- A user turns this with one finger to choose settings on a motor drive, and pushes it to confirm.
- It drives an encoder shaft, 6 mm round and 4.5 mm over a flat that runs along the last 5.3 mm. Take the shaft's tip as datum.
- The panel round it has a hole of 23.3 mm. Its front face lies 1.2 mm in front of the tip, and its back 1.2 mm behind.
- The encoder's bush ends 6.5 mm behind the tip.
- Turning is endless and takes 15 mN m. A push of 5 N moves shaft and part by 0.5 mm.
- Put on from the front as the last piece, and it must not come off in use.
- Indoor use, dry or slightly greasy fingers; 40,000 a year.

One finger has to find grip on a nearly flat disc. I make it 22.6 mm across, 0.35 mm clear of the hole all round, so 15 mN m needs only 0.015 / 0.0113 = 1.3 N at the rim. The face slopes up to a shallow dish of 12 mm for the fingertip. Eight ribs and sixteen pips on the slope give grip.

The rim stands 1.2 mm proud of the panel, so 0.7 mm is left when it is pushed.

PC-ABS, moulded with walls of 1.3 mm, gives the shape in one piece. A round hub with a step of 0.7 mm to stop the shaft would be 2.8 mm thick beside the shaft's flat, and 3.5 mm just past the tip, which would leave a sink mark in the dish. So the hub has a flat on its outside too, 2.8 mm from the axis, which leaves 1.3 mm. Past the tip the bore steps in by only 0.2 mm, which leaves 1.5 mm, and a rib of 0.8 mm across it stops the shaft. The grip ribs' outer ends are cut upright; square to the slope they would overhang by 0.1 mm and catch in the mould. The skirt runs over 1 mm past the panel's back, which hides the gap and the gate's mark.

Inside, a hub takes the shaft. Its first 2.1 mm are clear, as a guide; the next 2.9 mm have crush ribs that grip, and the flat carries the torque. The hub ends 1.5 mm before the bush, and still 1 mm when pushed.

The model, in build123d:

```python
"""Dial. z = 0 lies 0.7 mm behind the shaft's tip, and +z points to the user."""

import math
from build123d import *

def mid(ends):
    return (ends[0] + ends[-1]) / 2


ROOT_R = 0.8
PRESS = 0.2
PRESS_PLAY = 0.1
CRUSH_RIB = 0.4
SLIDE_PLAY = 0.3
DIAL = 22.6
DIAL_DISH = 12
DIAL_Z = (224.8, 227.9)
DIAL_RISE = 1.7
DIAL_SKIRT = 2  # it reaches behind the panel, where the gate's vestige runs free
SHAFT = 6
SHAFT_FLAT = 4.5
SHAFT_TOP = 18
DISPLAY_TOP = 207.5
PLANES = {"X": (Plane.YZ, Vector(1, 0, 0)), "Y": (Plane.XZ, Vector(0, 1, 0)), "Z": (Plane.XY, Vector(0, 0, 1))}
ALL = (-300, 300)
ORIGIN = [(0, 0)]


def rects(us, vs, radius=0):
    """A rectangle for each pair of spans; us and vs are one span or a list of them."""
    with BuildSketch() as sketch:
        for u in us if isinstance(us, list) else [us]:
            for v in vs if isinstance(vs, list) else [vs]:
                with Locations((mid(u), mid(v))):
                    Rectangle(u[1] - u[0], v[1] - v[0])
        if radius:
            fillet(sketch.vertices(), radius)
    return sketch.sketch


def discs(diameter, places=ORIGIN):
    with BuildSketch() as sketch:
        with Locations(*places):
            Circle(diameter / 2)
    return sketch.sketch


def clipped(whole, us, vs):
    with BuildSketch() as sketch:
        add(whole)
        add(rects(us, vs), mode=Mode.INTERSECT)
    return sketch.sketch


def ribbed(diameter, places=ORIGIN, bore=False):
    """A peg for a hole of this size, or a bore for such a shaft, with four crush ribs."""
    way = -1 if bore else 1
    with BuildSketch() as sketch, Locations(*places):
        Circle((diameter - way * PRESS_PLAY) / 2)
        with PolarLocations(diameter / 2 + way * (PRESS / 2 - CRUSH_RIB), 4):
            RegularPolygon(CRUSH_RIB, 4, mode=Mode.SUBTRACT if bore else Mode.ADD)
    return sketch.sketch


def pad(sketch, start, end, axis="Z", lean=0, mode=Mode.ADD, radius=0):
    """Extrudes a sketch from start to end along an axis; its sides draw in by lean degrees on the way, and radius rounds its far edges."""
    plane, way = PLANES[axis]
    root = Plane(origin=way * start, z_dir=way * (end - start))
    solids = []
    for face in (Pos(root.origin) * plane.location * sketch).faces():
        solid = Solid.extrude(face, way * (end - start))
        if lean:
            solid = solid.draft([side for side in solid.faces() if abs(side.normal_at().dot(way)) < 0.5], root, lean)
        if radius:
            solid = solid.fillet(radius, solid.faces().sort_by(Axis(root.origin, root.z_dir))[-1].edges())
        solids.append(solid)
    add(solids, mode=mode)


def pocket(sketch, start, end, axis="Z", lean=0, radius=0):
    pad(sketch, start, end, axis, lean, Mode.SUBTRACT, radius)


def flatted(section, play=0):
    """Cut to the encoder shaft's flat: 6 round, 4.5 over the flat."""
    return clipped(section, ALL, (-SHAFT, SHAFT_FLAT - SHAFT / 2 + play))


rim, dish, edge = DIAL / 2, DIAL_DISH / 2, DIAL_Z[1] - DIAL_Z[0]
crest, hollow, wall, ribs, hub = edge + DIAL_RISE, 0.9, 1.3, 8, SHAFT / 2 + 1.3
shaft_top, seat = DISPLAY_TOP + SHAFT_TOP - DIAL_Z[0], 2.9
slope = math.degrees(math.atan2(DIAL_RISE, rim - dish))
on_slope = Pos((rim + dish) / 2, 0, (edge + crest) / 2 - 0.08) * Rot(0, slope, 0)
sector = 360 / ribs
with BuildPart() as grip:
    with Locations(on_slope * Pos(-0.2, 0, 0)):
        Cylinder(0.4, rim - dish - 0.6, rotation=(0, 90, 0))
    pocket(rects((rim - 0.7, rim), (-1, 1)), 0, crest)  # its outer end is upright, for the mould
with BuildPart() as part:
    with BuildSketch(Plane.XZ) as section:
        with BuildLine():
            Polyline((dish, crest), (rim - 0.1, edge), (rim, -DIAL_SKIRT), (rim - wall, -DIAL_SKIRT), (rim - wall - 0.1, edge - wall + 0.3),
                     (dish, crest - wall), (hub, crest - wall - 0.5), (hub - 0.1, shaft_top - 5), (0, shaft_top - 5), (0, crest - hollow))
            TangentArc((0, crest - hollow), (dish, crest), tangent=(1, 0))
        make_face()
        fillet(section.vertices().sort_by_distance((rim, edge, 0))[0], 0.5)
        fillet(section.vertices().sort_by_distance((rim - wall, edge - wall, 0))[0], ROOT_R)
    revolve(axis=Axis.Z)
    # The hub is flat outside too, so that its wall stays even beside the shaft's flat
    pocket(rects((-hub, hub), (SHAFT_FLAT - SHAFT / 2 + wall, hub + 0.5)), shaft_top - 5, crest - wall - 0.7, lean=0.5)
    pocket(flatted(discs(SHAFT + SLIDE_PLAY), SLIDE_PLAY / 2), shaft_top - 5, shaft_top - seat)
    pocket(flatted(ribbed(SHAFT, bore=True)), shaft_top - seat, shaft_top)
    for xs in ((-SHAFT, -0.4), (0.4, SHAFT)):  # the rib left between them stops the shaft
        pocket(clipped(flatted(discs(SHAFT - 2 * PRESS), -PRESS), xs, ALL), shaft_top, crest - wall - 1)
    # Eight grip ribs, with two pips between each pair
    with PolarLocations(0, ribs, sector / 2):
        add(grip.part)
    for turn in (-sector / 5, sector / 5):
        with PolarLocations(0, ribs, turn), Locations(on_slope):
            Sphere(0.55)

result = part.part
```
